The upper front of our lab robot needs a smooth cover that the operator can see through. UV-C lamps burn inside between runs, and none of that light may reach the room, which is at 15 to 30 °C.

Positions are in mm, x from the middle, z from the bench. The cover lies on the flat face of an aluminium frame. That frame has a viewing window from x -395 to 65 and z 505 to 712. Two things stand 8 proud of the frame and should end flush with the cover: a screen, 247 x 185 with corners of radius 3, centred at x 251.5, z 613.5; and a light strip, 800 x 8 with round ends, centred at x 0, z 478.

The hood's walls are at x ±429 and a brow starts at z 744. Below, the opening door's top edge swings up to z 459.3. The cover bears only its own weight. Yearly need: 300.

Polycarbonate can be seen through yet absorbs UV-C, so one tinted sheet serves as both window and trim, with no joint between them. At 300 a year it is milled from flat sheet.

The sheet is 8 mm thick because screen and light strip stand that far out. With a plain back, though, tape 0.5 mm thick would hold it 0.5 mm proud of both. So seats 0.4 mm deep are milled into its back wherever the tape lies; that leaves 0.1 mm, near enough flush. One seat runs round the window and one round the sheet's edge, both 10 mm wide for black tape 9 mm wide, which leaves the tape 0.5 mm on each side to shear. The tape round the window is laid without a gap, so that no UV-C gets out through the 0.1 mm under the sheet. The outline is 856 x 283.5 mm. It leaves 1 mm to each hood wall and 0.5 mm to the brow. The lower edge, at z 460, clears the swinging door by 0.7 mm.

The screen's opening is 0.5 mm larger all round, with 3.5 mm corners that follow the screen's own. The strip's slot has 0.3 mm all round.

There are no screw holes; the sheet is bonded with elastic tape. Polycarbonate grows more than the aluminium behind it: 856 mm x 0.000042 per K x 15 K = 0.54 mm across the room's temperature range. Tape gives way to that, where tight screws would strain the sheet.

The part in FreeCAD (millimetres):

```python
"""Fascia, drawn lying flat: y is the height above the bench, z runs from the frame's face (0) to the front."""

import FreeCAD as App
import Part
from FreeCAD import Vector

HALF = 430
FACE_Y = 2
INNER = HALF - 2  # half width of what lies between the walls
FRAME_Y = 10
BROW_Z = 744
FASCIA_Z = 460
WINDOW = (-395, 65, 505, 712)  # in the frame
SCREEN = (128, 375, 521, 706)
STRIP_L, STRIP_H, STRIP_Z = 800, 8, 478
THICK = FRAME_Y - FACE_Y
SEAT_W, SEAT_DEEP = 10, 0.4  # for tape 9 wide and 0.5 thick


def rect(a0, a1, b0, b1, r, grow=0):
    w, h = a1 - a0 + 2 * grow, b1 - b0 + 2 * grow
    box = Part.makeBox(w, h, THICK, Vector(a0 - grow, b0 - grow, 0))
    upright = [e for e in box.Edges if e.BoundBox.ZLength > THICK / 2]
    return box.makeFillet(r, upright)


def slot(length, width, x, y):
    r = width / 2
    s = length / 2 - r
    a, b = Vector(x - s, y - r, 0), Vector(x + s, y - r, 0)
    c, d = Vector(x + s, y + r, 0), Vector(x - s, y + r, 0)
    wire = Part.Wire([
        Part.LineSegment(a, b).toShape(),
        Part.Arc(b, Vector(x + s + r, y, 0), c).toShape(),
        Part.LineSegment(c, d).toShape(),
        Part.Arc(d, Vector(x - s - r, y, 0), a).toShape(),
    ])
    return Part.Face(wire).extrude(Vector(0, 0, THICK))


def tape_seat(a0, a1, b0, b1, grow):
    """A ring to be milled into the back; grow places its inner edge."""
    ring = rect(a0, a1, b0, b1, 1.5, grow + SEAT_W).cut(rect(a0, a1, b0, b1, 1.5, grow))
    ring.translate(Vector(0, 0, SEAT_DEEP - THICK))
    return ring


p = rect(-INNER, INNER, FASCIA_Z, BROW_Z - 0.5, 1)
p = p.cut(rect(*SCREEN, 3.5, 0.5))
p = p.cut(slot(STRIP_L + 0.6, STRIP_H + 0.6, 0, STRIP_Z))
p = p.cut(tape_seat(*WINDOW, 6))  # shuts in the UV-C
p = p.cut(tape_seat(-INNER, INNER, FASCIA_Z, BROW_Z - 0.5, -2 - SEAT_W))

result = p
Part.show(result)
```
